- Closes the battery bay in the underside of a floor robot; opened only to change the pack.
- Datum: the bay's centre, on the robot's underside, heights upward.
- Recess for the lid: 160.4 by 40.6 mm, 1.8 mm deep. Bay behind it: 135 by 38.2 mm.
- Lithium-ion pack: 134 by 37 mm, 210 g. Its lower face lies at 1.8 mm and rests on the lid; a squeezed foam pad above presses it down.
- Two 2.2 mm tapping screws at 75 mm to either side, heads 4.2 mm across and 1.8 high. The chassis has a well of 8.4 mm round each, up to 3.8 mm.
- Nothing may stand out below: the underside slides over door sills, with up to 33 N upward on the lid.
- It must not feed a fire that starts in the cells.
- 30,000 a year.

Fire decides the material: ABS of class V0, which goes out by itself. It is injection moulded.

The plate is 160 by 40.4 mm, with 0.1 to 0.2 mm of play all round, and fills the recess at 1.8 mm. The underside stays flush, and the pack lies flat on the lid. A sill's push goes through the plate's rim into the chassis: the rim lies against the roof of the recess, 1.1 mm wide along each side and more at the ends. The pack has only foam behind it and gives way as the plate bends.

Sunk heads need more depth than 1.8 mm. At each screw a boss 8 mm across therefore rises to 3.8 mm into the chassis' well. A 5 mm counterbore, 2 mm deep, hides the 1.8 mm head with 0.2 mm to spare and leaves 1.8 mm of plastic under it.

Two screws hold the lid, one at each end. The stiff pack ends about 8 mm from them and bears there, which keeps the bending small. How far the pad's push bows the plate has to be tested.

All features draw straight up or down, so the mould needs no slide.

The model, in CadQuery:

```python
"""Battery lid."""

import cadquery as cq

CLEAR = {2.2: 2.4, 2.9: 3.2}
BATTERY = (134, 37, 19)
LID_SCREW_X = 75

screws = [(LID_SCREW_X, 0), (-LID_SCREW_X, 0)]

result = (
    cq.Workplane("XY")
    .box(2 * LID_SCREW_X + 10, BATTERY[1] + 3.4, 1.8, centered=(True, True, False))
    .edges("|Z")
    .fillet(2)
    .faces(">Z")
    .workplane(origin=(0, 0, 0))
    .pushPoints(screws)
    .circle(8 / 2)
    .extrude(2)
    .faces("<Z")
    .workplane(origin=(0, 0, 0))
    .pushPoints(screws)
    .cboreHole(CLEAR[2.2], 5, 2)
)
```
